- Finger knob that clamps the dose pointer of a laboratory dispenser. Three quarters of a turn should free it.
- It runs on a stud with an M6 × 1 thread that stands 16 mm out of the pointer's flat face, which is the datum. The thread starts 1.9 mm out.
- A light spring round the stud pushes the loosened pointer back towards its notches, 0.4 mm deep. The spring is 7.8 mm outside, 11.5 mm long when free, and should be 5.5 mm long when clamped.
- The clamp must beat 30 N of outward force with ordinary finger torque, about 150 N mm.
- The pointer plate is 11.4 × 12 mm. A ring next to it leaves 6.3 mm below the stud's axis.
- Wet gloves, ethanol and bleach splashes, 121 °C.
- 20,000 needed each year.

The knob needs grip, a thread and a home for the spring in a space 12.6 mm wide. It is a PP moulding with an unscrewing core.

Its foot is 12.4 mm across, slightly wider than the pointer, and presses on it with a ring round the spring's pocket. The pocket is 5.5 mm deep, so the clamped spring has exactly its wanted length. It is 8.2 mm wide, 0.2 mm a side more than the spring.

Beyond the pocket, the 6 mm threaded bore runs to 17 mm. The stud ends at 16 mm, so it never bottoms, and about 10 mm of thread is engaged. With friction of 0.25 at the thread and under the foot, 150 N mm gives roughly 150 / (0.16 + 0.25 × (3.1 + 5.2)) = 67 N, twice the outward force. Three quarters of a turn backs the knob off 0.75 mm, more than the notches' depth.

The body is 19 mm long, to give finger and thumb room. Twelve round ribs give wet gloves a hold; they are drafted so the part leaves its cavity.

The part in CadQuery (millimetres):

```python
"""Knob. Its spring keeps the loosened pointer clicking in its notches."""

from math import radians, tan
import cadquery as cq

DRAFT = tan(radians(0.5))  # least draft, mm per mm
STUD_D = 6
KNOB_D = 12.4
KNOB_H = 19
KNOB_DEPTH = 17
DRAG_D = 7.8
DRAG_L = 5.5


def profile(points):
    """A closed outline; a third number rounds that corner."""
    corners = [p[:2] for p in points]
    outline = cq.Sketch().polygon(corners + corners[:1])
    for x, y, radius in (p for p in points if len(p) == 3):
        outline = outline.vertices(cq.selectors.NearestToPointSelector((x, y, 0))).fillet(radius).reset()
    return outline


def turned(points):
    """The outline in XZ, revolved about Z."""
    return cq.Workplane("XZ").placeSketch(profile(points)).revolve(360, (0, 0, 0), (0, 1, 0))


def grip_rib(radius, height):
    """A drafted round rib with a domed end."""
    return turned([(0, 0), (radius, 0), (radius - height * DRAFT * 1.2, height, radius * 0.7), (0, height)])


r, pocket_r = KNOB_D / 2, DRAG_D / 2 + 0.2
knob = turned([
    (pocket_r + 0.1, 0),
    (r, 0),
    (r, 1.5),
    (r - 0.7, 1.5),
    (r - 0.9, KNOB_H, 1),
    (0, KNOB_H),
    (0, KNOB_DEPTH),
    (STUD_D / 2, KNOB_DEPTH),
    (STUD_D / 2, DRAG_L),
    (pocket_r, DRAG_L),
])

rib = grip_rib(0.85, KNOB_H - 2).val()
ribs = (
    cq.Workplane("XY", origin=(0, 0, 1))
    .polarArray(r - 1, 0, 360, 12)
    .eachpoint(lambda loc: rib.moved(loc), useLocalCoordinates=True)
)

result = knob.union(ribs)
```
